One jack of a lifting deck carries two proximity switches that report the ends of its 60 mm travel. This part holds them.

Datum: the jack's vertical axis, and the floor.
- Target: a 58 mm round collar, 30 mm high. Its lower edge is 130 mm above the floor with the deck down, 190 mm with it up.
- Each switch must change over about 2 mm before its end of travel.
- Switches: M12 x 1, 30 mm long, range 4 mm. They lie level, with the sensing face 30 mm from the jack's axis.
- Support: an upright steel frame wall, parallel to the switches' axes, 46 mm from the jack's axis.
- Belts run below 100 mm.
- Load: the switches' own weight and vibration. Indoors, dusty.
- 300 a year.

With the deck down, the collar's lower edge is at 130 mm, so a switch axis at 132 mm loses it after 2 mm of lift. With the deck up, the collar's top is at 220 mm, so the second axis goes to 218 mm.

Both threads sit in one flat plate of 4 mm S235, which fixes their 86 mm spacing in a single cut. The plate stands edge-on to the frame wall and is welded to it; a folded foot with screws would add parts and let the height shift. It is 62 mm deep and 118 mm high, with 16 mm from each axis to the nearest edge, room for an 18 mm lock nut. The holes are tapped M12 x 1, so each switch is screwed in to its 1 mm gap and locked by one nut. The lower edge at 116 mm clears the belts.

The part in build123d (millimetres):

```python
"""Switch bracket.

z is the height above the floor. The jack's axis stands at x = 42, y = -160, and the face of the frame wall at y = -206.
"""

from functools import cache
from build123d import *

FRAME_T = 4
BAY_Y = 206
JACK_Y = 160
SWITCH_ZS = (132, 218)
SWITCH_RIM = 16
UNDER_FACE = (Align.CENTER, Align.CENTER, Align.MAX)


def holes(plane, spots, d, depth):
    """Holes that go in from a face, against its normal."""
    with Locations([plane.location * Pos(*spot) for spot in spots]):
        Cylinder(d / 2, depth, align=UNDER_FACE, mode=Mode.SUBTRACT)


def outline(plane, points, radius=0):
    """A polygon; a third number on a point is that corner's own radius."""
    with BuildSketch() as sketch:
        area = sum(a[0] * b[1] - a[1] * b[0] for a, b in zip(points, [*points[1:], points[0]]))
        Polygon(*[p[:2] for p in (points if area > 0 else points[::-1])], align=None)
        for p in points:
            if r := (p[2] if len(p) > 2 else radius):
                fillet(sketch.vertices().sort_by_distance((*p[:2], 0))[0], r)
    return plane * sketch.sketch


def switch_plate(zs):
    low, high, tip = zs[0] - SWITCH_RIM, zs[-1] + SWITCH_RIM, SWITCH_RIM - JACK_Y
    extrude(outline(Plane.YZ, [(-BAY_Y, low), (tip, low, 8), (tip, high, 8), (-BAY_Y, high)]), FRAME_T)
    holes(Plane.YZ.offset(FRAME_T), [(-JACK_Y, z) for z in zs], 12, FRAME_T)  # M12 x 1


@cache
def make_switch_bracket():
    with BuildPart() as bracket:
        switch_plate(SWITCH_ZS)
    return bracket.part


result = make_switch_bracket()
```
